We need a small plug, 500 a year, that shuts the rear of an air cylinder and carries the foot of its return spring. It goes in from behind, after the spring. Heights are from the robot flange, positive into the cylinder.

- Housing: 16 mm bore from behind up to a shoulder at -0.2; then a 13 mm bore to the cylinder floor at 3, with a lead-in up to 0.6.
- Locking ring for a 16 mm bore: its front face lies at -1.3 and holds the plug in.
- Piston: comes back to the floor at 3 and must not touch the plug.
- Spring: 7 mm outside, foot at -0.5, to be kept central; pushes with up to 47 N.
- Seal: an O-ring of 10 mm bore and 1.5 mm cord, in the 13 mm bore.

Air behind the piston reaches 10 bar, dry, at 10 to 50 °C.

Air on the 13 mm bore gives 133 N at 10 bar, and the spring adds 47, so the plug holds about 180 N. That is little, and 6061-T6 is ample. It is turned from bar in one chucking, so that seal groove, stem and spring pocket run true, then parted off and anodised.

A 15.9 mm head, 1 mm thick, sits between shoulder and ring with 0.1 mm of play. The 12.9 mm stem ends at 2.9, just below the cylinder floor, so the piston lands on the housing. The groove is 10.5 mm at its bottom and 2 wide, which squeezes the cord by 17%.

The spring stands in a 7.3 mm pocket, 3.4 deep, which keeps its foot central. That leaves a 0.8 mm floor, enough over so small a span, and 1.6 mm of wall under the groove.

The model, in FreeCAD:

```python
"""Closure."""

import FreeCAD as App
import Part
from FreeCAD import Vector

EDGE = 0.2
GROOVE_W = 2
RING_BORE = 16
RING_T = 1
RING_Z = -2.3
PLUG_BORE = 13
PLUG_PLAY = 0.1
PLUG_HEAD, PLUG_END, PLUG_GROOVE_D, PLUG_GROOVE_Z = 1, 2.9, 10.5, 0.25
PLUG_Z = RING_Z + RING_T
SPRING_POCKET = 7.3
SPRING_Z = -0.5


def cylinder(d, z0, z1):
    return Part.makeCylinder(d / 2, z1 - z0, Vector(0, 0, z0))


def rims(part, d, *heights):
    """The circular edges of one diameter at these heights."""
    circles = [e for e in part.Edges if isinstance(e.Curve, Part.Circle)]
    return [e for e in circles if abs(2 * e.Curve.Radius - d) < 0.001 and any(abs(e.Curve.Center.z - z) < 0.001 for z in heights)]


head_d, stem_d = RING_BORE - PLUG_PLAY, PLUG_BORE - PLUG_PLAY
head = cylinder(head_d, PLUG_Z, PLUG_Z + PLUG_HEAD)
stem = cylinder(stem_d, PLUG_Z + PLUG_HEAD, PLUG_END)
closure = head.fuse(stem).removeSplitter()

groove_top = PLUG_GROOVE_Z + GROOVE_W
groove = cylinder(PLUG_GROOVE_D + 2 * GROOVE_W, PLUG_GROOVE_Z, groove_top).cut(
    cylinder(PLUG_GROOVE_D, PLUG_GROOVE_Z, groove_top))
closure = closure.cut(groove)

closure = closure.makeChamfer(EDGE, rims(closure, stem_d, PLUG_END) + rims(closure, head_d, PLUG_Z + PLUG_HEAD))
closure = closure.cut(cylinder(SPRING_POCKET, SPRING_Z, PLUG_END))

result = closure
Part.show(result)
```
